Design the fixed half of a tow tractor's hitch: the piece on the frame that a replaceable clevis is attached to.

All heights are from the floor, and widths from the centre line.
- The frame's rear crossmember is a 38.1 mm square steel tube with 4 mm corner radii, from 239.5 to 277.6 mm high. Its rear face is free for at least 150 mm either side.
- The clevis has a flat back 12.7 mm thick with four 11 mm holes, at ±52 mm and at heights of 179 and 220 mm.
- The drawbar pulls or pushes with up to 1,700 N at 205 mm high, 80 mm behind the crossmember's face, and swings 60° to either side.

Fitters change the clevis from behind the tractor with one spanner. The piece gets wet and is knocked by trolleys. Quantity: 80 a year.

The pull acts 34 mm below the crossmember, so the piece is a plate that hangs from the tube's rear face. It is laser-cut from 12.7 mm S235, 140 × 110 mm, and welded on.

Its top edge is at 271 mm, still on the flat of the tube, and it overlaps the tube by 31.5 mm. At the tube's lower edge the bending is 1,700 × 34.4 = 58.5 N·m on a modulus of 3,763 mm³, or 16 MPa. With the drawbar swung to 60° that bending halves, but the side pull of 1,472 N acts 80 mm behind the tube and twists the plate with 118 N·m. On a torsion modulus of 7,100 mm³ that is 17 MPa of shear, and together they come to about 30 MPa, where S235 yields at 235.

Strength therefore doesn't set the thickness. The threads do: the four holes are tapped M10 in the plate itself, and 12.7 mm gives more than one diameter of thread. No nut has to be held behind it. The holes' centres keep 18 mm to the sides and bottom, which leaves 13 mm of metal. Corners are rounded to 8 mm and the edges tumbled, since hands and trolleys meet them.

CAD program (CadQuery, mm):

```python
"""Hitch plate. x across and y up from its middle, which is 216 mm above the floor; z back from the crossmember's rear face."""

import cadquery as cq

T_HITCH = 12.7
HITCH_SIZE = (140, 110)
HITCH_BOLTS = [(x, y) for x in (-52, 52) for y in (-37, 4)]

hole = 10

plate = (
    cq.Workplane("XY")
    .rect(*HITCH_SIZE)
    .extrude(T_HITCH)
    .edges("|Z")
    .fillet(8)
    .cut(cq.Workplane("XY").pushPoints(HITCH_BOLTS).circle(hole / 2).extrude(T_HITCH))
)

result = plate
```
